- Side wall of a welded box beam that stands out from a column, and the seat of a vacuum blower.
- Datum: the column's axis and the beam's mid-height.
- Top and bottom flanges: facing surfaces 104 mm apart, edges 50 mm from the beam's centre plane.
- The column is 140 mm in diameter. An end plate closes the beam 461 mm from its axis.
- The blower's foot seats 40 mm from the centre plane. Four M8 screws hold it, on 176 x 60 mm, centred 285 mm from the column's axis.
- The blower weighs 15 kg, and its motor's axis stands 130 mm off its foot. Steady vibration.
- Only the outside can be reached once the beam is closed.
- 150 a year.

Nuts cannot be held inside a closed beam, so the blower screws into the wall itself. That sets the thickness: 8 mm gives an M8 thread one full diameter, or six turns. The load is small. 15 kg at 130 mm makes 19 N m, about 160 N on each of the two upper screws.

The plate is S235, laser-cut to 104 mm high and tapped, with no other machining.

Its inner face lies 32 mm from the centre plane. The column end is cut square, so it touches the round tube on the inner edge only and opens to about 5 mm at the outer face. That gap is the weld groove, on the side that can be reached. Outside the wall, 10 mm of each flange is left as a ledge for the long fillets.

The part in build123d (millimetres):

```python
"""Blower web. x = 0 is the column's axis and y = 0 the beam's mid-height, with y up; z = 0 is the blower's seat, 40 mm from the beam's centre plane, and z points into the beam."""

import math
from build123d import *

COLUMN_D = 140
POWER_BOX_AT = (-465, 64, 1424)
MOUNT_T = 4
BEAM_H = 120
BEAM_FLANGE_T = 8
BEAM_X = POWER_BOX_AT[0] + MOUNT_T
BLOWER_WEB_T, BLOWER_WEB_IN = 8, 32
BLOWER_X = -285
BLOWER_SCREWS = (176, 60)


def outline(*corners):
    """A flat outline through (x, y) corners; a third number rounds that corner."""
    with BuildSketch() as sketch:
        Polygon(*[c[:2] for c in corners], align=None)
        for x, y, radius in (c for c in corners if len(c) > 2):
            fillet(sketch.vertices().sort_by_distance((x, y, 0))[0], radius)
    return sketch.sketch


def grid(width, height):
    return [(x * width / 2, y * height / 2) for y in (-1, 1) for x in (-1, 1)]


def beam_web_outline(inside):
    end, half = -math.sqrt((COLUMN_D / 2) ** 2 - inside ** 2), BEAM_H / 2 - BEAM_FLANGE_T
    return outline((BEAM_X, -half), (end, -half), (end, half), (BEAM_X, half))


with BuildPart() as web:
    extrude(beam_web_outline(BLOWER_WEB_IN), BLOWER_WEB_T)
    with Locations(*[(BLOWER_X + x, y) for x, y in grid(*BLOWER_SCREWS)]):
        Hole(8 / 2)  # M8

result = web.part
```
